- Carries the ball of a valve on its supply side, so that it stays centred as it turns.
- Datum: ball centre, distances toward the supply, mm.
- The ball is 76 across. On its far side a sealing seat, backed by an O-ring, pushes it lightly this way.
- The housing has a counterbore 61.2 across, with its floor at 33 and a 51 waterway through it.
- Supply water must be able to get past this part into the ball's chamber, and drain back. The supply may not clamp the ball between two seals.
- With the valve shut, pressure moves the ball up to 0.2 away from here.
- It goes in loose, from the ball's side.
- Water, foam, frost. 9,000 a year.

This ring guides and must not seal, so I leave out everything that a seal would need: no O-ring, no groove, no press fit. It is a ring, 61 mm outside and 51 mm inside, loose by 0.1 mm all round in its counterbore. With the valve shut, supply pressure moves the ball off by up to 0.2 mm and water passes. Without pressure, though, the far seat pushes the ball onto the ring's face and the ring's flat back onto the floor, and a plain ring would leave no open way for the chamber to drain back. So four notches, 3 mm wide and 1 mm deep, run across the back and on along the rim. They end 7 mm from the back: that is past the counterbore's wall, which is 5 mm high, so they open into the chamber, and 2 mm short of the face's outer edge, which is only 1 mm wide and would be cut through.

The face is cut to the ball's radius of 38 mm, which centres the ball. The back lies flat on the floor at 33 mm, so the ring itself sets the ball's position. The bore matches the waterway and leaves no step in the stream.

PTFE lets the ball turn easily without grease and doesn't mark it. The ring is turned from tube and its notches are milled. By the bore it has nearly 5 mm between ball and floor, and 3.8 mm at the notches.

The model, in FreeCAD:

```python
"""Rear seat. Only carries the ball: with no seal behind it, the supply passes it and doesn't clamp the ball."""

from math import sqrt

import FreeCAD as App
import Part
from FreeCAD import Vector

BALL_R = 38
SEAT_LIP_R = 29.5
SEAT_U = 33
REAR_SEAT_R = 30.5
THROAT_R = 25.5
NOTCH_W = 3
NOTCH_DEPTH = 1
NOTCH_END = 26  # past the counterbore's wall, short of the face's thin edge
SEAT_FACE = sqrt(BALL_R**2 - SEAT_LIP_R**2)


def seat_ring(*back):
    """A ring that fits the ball, from the outline of its rim and back."""
    outline = [(THROAT_R, SEAT_FACE), *back, (THROAT_R, SEAT_FACE)]
    profile = Part.Face(Part.makePolygon([Vector(r, 0, z) for r, z in outline]))
    ring = profile.revolve(Vector(0, 0, 0), Vector(0, 0, 1), 360)
    return ring.cut(Part.makeSphere(BALL_R))


def notched(ring):
    """Four notches across the back and along the rim, through which the chamber drains."""
    for angle in (0, 90, 180, 270):
        for start, foot in ((0, SEAT_U - NOTCH_DEPTH), (REAR_SEAT_R - NOTCH_DEPTH, NOTCH_END)):
            notch = Part.makeBox(40, NOTCH_W, 10, Vector(start, -NOTCH_W / 2, foot))
            ring = ring.cut(notch.rotated(Vector(0, 0, 0), Vector(0, 0, 1), angle))
    return ring.removeSplitter()


result = notched(seat_ring((REAR_SEAT_R, SEAT_FACE), (REAR_SEAT_R, SEAT_U), (THROAT_R, SEAT_U)))
Part.show(result)
```
